- Inner half of a pipe crawler's wheel: it takes torque from the axle to a rubber tyre.
- Datum: wheel axis, z outward from the hull's flank.
- Axle: 8 mm hexagon, z 11.1 to 16.5.
- Fixed bearing housing inside the wheel: flange 47 mm across up to z 2.5, nose 22.6 mm across up to z 10.7. Nothing may rub.
- Tyre: inner side at z 1, moulded bore 49.8 mm, bead 11.5 mm wide. It wants about 1 mm of stretch and a tenth of squeeze.
- Outer disc: clamps the tyre from z 12.5, centres on a 16 mm boss, and is held by M2.5 screws, six on a 44 mm circle and, on the two middle wheels, five more on a 29 mm one.
- Worst torque: 3.5 N m, one wheel jammed.
- Wet grit and sewage; 1,200 a year.

The rim has to wrap round a bearing housing that stands still, so the inside is the harder half. I turn it from 303 bar, hollow it in steps and broach the hexagon.

The hollows follow the housing: 49 mm bore to z 3.5 over the flange and 24.6 mm to z 11.2 over the nose, with 1 mm of radial room at each. A 38 mm step between them ends at z 7. It leaves a thick outer ring, so the six clamping screws have 9 mm of metal to thread into.

The tyre's seat is 51 mm across, which stretches the bead by 1.2 mm. A flange 54 mm across and 1.2 mm thick holds its inner side. That leaves 10.3 mm up to the disc for an 11.5 mm bead, the tenth of squeeze it wants. The 8 mm hexagon is 5 mm long and carries the jam torque without a key.

The part in CadQuery (millimetres):

```python
"""Wheel rim."""

from math import cos, radians, sin
import cadquery as cq


def polar(r, angle):
    return r * cos(radians(angle)), r * sin(radians(angle))


SLIDE = 0.04
HEX_FLATS = 8
HEX_CORNERS = 9
WHEEL_Z = 1
TYRE_BORE = 51
HUB_D = 54
RIM_FLANGE_T = 1.2
HUB_BACK = 12.5
RIM_STEPS, RIM_BOSS_D, RIM_BOSS_END = [(49, 3.5), (38, 7), (24.6, 11.2)], 16, 16.2  # hollows (diameter, z)
RIM_THREAD = 2.5
RIM_SCREWS = [polar(22, 60 * k) for k in range(6)]
INNER_HOLES = [polar(14.5, 72 * k) for k in range(5)]


def turned(outline):
    """An outline of (diameter, z), revolved about Z."""
    points = [(d / 2, z) for d, z in outline]
    return cq.Workplane("XZ").polyline(points).close().revolve(360, (0, 0, 0), (0, 1, 0))


RIM_OUTSIDE = [(RIM_BOSS_D - 0.8, RIM_BOSS_END), (RIM_BOSS_D - SLIDE, RIM_BOSS_END - 0.4), (RIM_BOSS_D - SLIDE, HUB_BACK), (TYRE_BORE - 1, HUB_BACK), (TYRE_BORE, HUB_BACK - 0.5),
               (TYRE_BORE, WHEEL_Z + RIM_FLANGE_T), (HUB_D, WHEEL_Z + RIM_FLANGE_T), (HUB_D, WHEEL_Z)]
RIM_HOLLOW = [p for (d, z), low in zip(RIM_STEPS, [WHEEL_Z] + [z for _, z in RIM_STEPS]) for p in ((d, low), (d, z))]
RIM_INSIDE = RIM_HOLLOW + [(HEX_CORNERS + 0.4, RIM_STEPS[-1][1]), (HEX_FLATS - 0.1, RIM_STEPS[-1][1] + 0.5), (HEX_FLATS - 0.1, RIM_BOSS_END)]

hexagon = (
    cq.Workplane("XY", origin=(0, 0, WHEEL_Z))
    .polygon(6, HEX_FLATS / cos(radians(30)))
    .extrude(RIM_BOSS_END - WHEEL_Z)
)

rim = (
    turned(RIM_OUTSIDE + RIM_INSIDE)
    .cut(hexagon)
    .copyWorkplane(cq.Workplane("XY", origin=(0, 0, HUB_BACK)))
    .pushPoints(RIM_SCREWS + INNER_HOLES)
    .hole(RIM_THREAD)
)

result = rim
```
